- The adjustable end of a toggle link in a hand tool: it passes the thrust of a bolt into a handle head, at a length set by a screwed sleeve.
- Datum: the bolt's axis; x along the sleeve's axis.
- Bolt: 9.96 mm, in a fork with a 10.5 mm slot and cheeks of 12 mm radius that turn about it.
- Head: a slideway at y −12.5, flat from x 7.5, 19.6 mm wide, but with a 10.5 mm slot along its middle.
- Sleeve: 19 mm hexagon with its face at x 18.5, 57 mm long, 8.4 mm bore with a 0.5 mm chamfer at that face. An M8 dome nut with 9.6 mm of thread must clamp it against the rod.
- Travel: rod and sleeve move 2 mm each way together.
- Load: about 10 kN along x and 11 kN toward the slideway, rarely half as much again.
- Damp surroundings; 1,000 a year.

An 8 mm stem would bend if it had to carry 11 kN sideways, so I keep it out of the thrust. A shoe under the eye rests on the slideway and against the sleeve's face, and the stem only clamps.

The shoe is 19.6 mm wide, because the slot leaves just the two outer strips to bear on. With at least 9 mm of its length on the slideway at either end of travel, 11 kN spreads over about 82 mm², or 134 MPa. Its inner corner is cut back to clear the fork's 12 mm cheeks. The sole stands at 12.45 mm, so it slides with 0.05 mm to spare.

The eye is 10 mm thick with a 10 mm radius. The stem ends at x 83.5, which puts 8 mm of thread into the nut beyond the sleeve, and a 0.5 mm radius eases its root. The sleeve's chamfer sets that size: it reaches 4.7 mm from the sleeve's axis, which is 4.5 mm from the stem's where the stem lies against the bore, and the radius reaches 4.5 mm too, so the sleeve seats flat. A 0.8 mm radius would reach 4.8 mm, and the sleeve could ride up on it. With the stem against the bore, the bore's edge, 0.5 mm inside the sleeve's face, would meet that radius where it begins, 0.8 mm from the shoulder, and the sleeve would stand 0.3 mm off.

Hardened 42CrMo4 suits the bearing faces. The rod is laser-cut from plate, turned on the stem, milled on the flats, ground in the eye and zinc plated. Plating can leave hydrogen in hardened steel, and the nut keeps the stem in tension, so the rod is baked at about 200 °C straight after plating, lest the stem crack.

The model, in FreeCAD:

```python
"""Eye rod."""

from math import acos, atan2, cos, hypot, sin
import FreeCAD as App
import Part
from FreeCAD import Vector

BORE = 10
WEB = 10  # thickness of the eye
SKIM = 0.2  # faced off each side of the rolled plate, so that no side play depends on its thickness
TAIL_SHOULDER = 20
HEAD_T = TAIL_SHOULDER - 2 * SKIM
WAY = 12.5
EYE_R, NECK_W, SHOULDER_X = 10, 6.5, 18.5
SOLE = WAY - 0.05
NECK = (14, NECK_W)
HEEL = (6, -SOLE)
SHOE = [(8.5, -SOLE), (SHOULDER_X, -SOLE), (SHOULDER_X, -6), (11.5, -6), (8.5, -9.5)]
STEM_D = 8
STEM_END = 83.5
STEM_R = 0.5  # no larger than the chamfer in the sleeve's bore, so that the sleeve seats flat
END_CHAMFER = 1


def tangent_point(point, side):
    """Where the tangent from point touches the eye; side is 1 (anticlockwise of point) or -1."""
    x, y = point
    angle = atan2(y, x) + side * acos(EYE_R / hypot(x, y))
    return EYE_R * cos(angle), EYE_R * sin(angle)


shoe_wire = Part.makePolygon([Vector(x, y, -HEAD_T / 2) for x, y in SHOE + SHOE[:1]])
shoe = Part.Face(shoe_wire).extrude(Vector(0, 0, HEAD_T))

eye_points = [
    Vector(x, y, -WEB / 2)
    for x, y in [
        tangent_point(HEEL, -1),
        HEEL,
        (SHOULDER_X, -SOLE),
        (SHOULDER_X, NECK_W),
        NECK,
        tangent_point(NECK, 1),
    ]
]
eye_arc = Part.Arc(eye_points[-1], Vector(-EYE_R, 0, -WEB / 2), eye_points[0])
eye_wire = Part.Wire(Part.makePolygon(eye_points).Edges + [eye_arc.toShape()])
eye = Part.Face(eye_wire).extrude(Vector(0, 0, WEB))

stem = Part.makeCylinder(STEM_D / 2, STEM_END, Vector(0, 0, 0), Vector(1, 0, 0))

bore = Part.makeCylinder(BORE / 2, 2 * WEB, Vector(0, 0, -WEB))

body = shoe.multiFuse([eye, stem]).removeSplitter()

stem_root = min(
    body.Edges, key=lambda e: e.CenterOfMass.distanceToPoint(Vector(SHOULDER_X, 0, 0))
)
body = body.makeFillet(STEM_R, [stem_root])

stem_tip = max(body.Edges, key=lambda e: e.CenterOfMass.x)
body = body.makeChamfer(END_CHAMFER, [stem_tip])

result = body.cut(bore)
Part.show(result)
```
